A rover's wheel must not hang on its gearmotor's shaft. This part holds a bearing for the wheel hub in front of the gearbox. Four are needed each year.

All distances are from the gearbox face, which is 62 mm across. It has a round pilot 23.9 mm in diameter and 2 mm high, and three M3 threads, 7 mm deep, on a 23 mm radius. The bearing is a 6902 (15 x 28 x 7) and sits from 18 to 25 mm, at the wheel's mid-plane. It goes in from the wheel's side.

The hub leaves the bearing outward as a 19 mm shaft. Its clamp screw, at 37 mm, must stay reachable from the side.

Wheel load is 125 N, doubled in a shock. Side force at the tread, 77.5 mm from the axle, is up to 100 N. Dust is usual, rain is not.

The part is a flanged cup, so I turn it from 6061 bar. What counts is that the bearings line up with the motor shaft. The rear bore is therefore 24 mm and fits over the gearbox's pilot, and the bearing seat opens at the other end on the same axis. The flange's screws are tightened with the hub already on the shaft, so that the 0.1 mm of play round the pilot lets the two settle in line.

One ball bearing would carry the weight but let the hub tip, so most of the side force's 100 × 0.0775 = 7.75 N m would bend the motor's shaft. The cup therefore holds a second 6902 at 4 to 11 mm, 14 mm behind the first, with a 7 mm spacer between the inner rings. The side force loads each bearing with 7.75 / 0.014 = 554 N. A shock brings the front one to 554 + 250 = 804 N, against a static rating of about 2,200 N.

The rear bore runs 4 mm deep and ends in a 2 mm step for the rear bearing's outer ring, then comes the 21 mm seat, a press fit for both. Outside, the barrel is 33 mm, which leaves 2.5 mm of wall round the bearings. Where the seat begins, side force and shock together bend it with 100 × 0.0775 + 250 × 0.0175 = 12.1 N m on 1,700 mm³, only 7 MPa.

The flange is 55 mm across and 3 mm thick, with three clearance holes. The screw heads clear the barrel by nearly 4 mm. The cup ends flush with the bearing at 25 mm, so the hub's clamp screw stays open to a key.

The second bearing needs a longer hub. I ask the hub's designer to let its 15 mm journal grow 14 mm inward, bored 9 mm there to clear the shaft, and to add the spacer, 7 mm long, 15.2 mm in the bore and 19 mm outside.

The model, in build123d:

```python
"""Wheel carrier. z points out toward the wheel; z = 0 is the wheel's mid-plane, and the gearbox face lies at z = -21."""

import math
from build123d import *

GEARBOX_FACE = -21
CARRIER_SCREW_R = 23
CLEAR = {2: 2.4, 3: 3.4, 4: 4.5, 5: 5.5, 6: 6.6, 8: 8.5, 10: 10.5}
BEARINGS = {
    "6000": (10, 26, 8, 15.1), "6001": (12, 28, 8, 17.1), "6800": (10, 19, 5, 12.9), "6803": (17, 26, 5, 19.9), "6805": (25, 37, 7, 28.8), "6902": (15, 28, 7, 19.2),
}
SEAT_PRESS = 0.01
Z = Vector(0, 0, 1)
HIGH = (Align.CENTER, Align.CENTER, Align.MAX)
CUT = Mode.SUBTRACT


def sin(a):
    return math.sin(math.radians(a))


def cos(a):
    return math.cos(math.radians(a))


def on(x, y, z, way=Z, along=None):
    """A place whose z points along way and whose x points along along."""
    return Location(Plane((x, y, z), x_dir=along, z_dir=way))


def ring(r, count, start=0):
    return [(r * cos(start + 360 * k / count), r * sin(start + 360 * k / count)) for k in range(count)]


def drill(places, d, depth):
    with Locations(*places):
        Cylinder(d / 2, depth, align=HIGH, mode=CUT)


def lathe_outline(start, outside, inside=(), edge=0.3):
    """Half section (r, z) of a turned piece. outside, inside: (diameter, length) from z = start upward. Outer corners get a lead-in chamfer."""
    def run(steps):
        z, points = start, []
        for d, length in steps:
            points += [(d / 2, z), (d / 2, z + length)]
            z += length
        return points

    out, bore = run(outside), run(inside or [(0, sum(length for _, length in outside))])
    sharp = [q for q in bore[1:-1] if q[0] < 7]
    for k in range(2, len(out) - 2, 2):
        if out[k][0] < min(out[k - 1][0], out[k + 2][0]):  # a groove keeps the edge of its lower wall
            sharp += [q for q in (out[k - 1], out[k + 2]) if q[0] <= min(out[k - 1][0], out[k + 2][0])]
    corners, points = out + bore[::-1], []
    for a, b, c in zip(corners[-1:] + corners, corners, corners[1:] + corners[:1]):
        u, v = Vector(b) - Vector(a), Vector(c) - Vector(b)
        if edge and b[0] > 0 and b not in sharp and u.cross(v).Z > 0 and min(u.length, v.length) > 3 * edge:
            points += [tuple(Vector(b) - u.normalized() * edge)[:2], tuple(Vector(b) + v.normalized() * edge)[:2]]
        else:
            points.append(b)
    return points


def half_section(*turned):
    with BuildSketch(Plane.XZ) as s:
        Polygon(*lathe_outline(*turned), align=None)
    return s.sketch


def seat(size):
    """Diameter and depth of a bearing's seat."""
    return BEARINGS[size][1] - SEAT_PRESS, BEARINGS[size][2]


SPACER_L = 7  # between the inner rings of the two bearings
SEAT_L = 2 * BEARINGS["6902"][2] + SPACER_L
WHEEL_CARRIER = (GEARBOX_FACE, [(55, 3), (33, 1 - GEARBOX_FACE)], [(24, 4 - GEARBOX_FACE - SEAT_L), (seat("6902")[0], SEAT_L)])

with BuildPart() as p:
    revolve(half_section(*WHEEL_CARRIER), Axis.Z)
    drill([on(x, y, GEARBOX_FACE + 3) for x, y in ring(CARRIER_SCREW_R, 3)], CLEAR[3], 3)

result = p.part
```
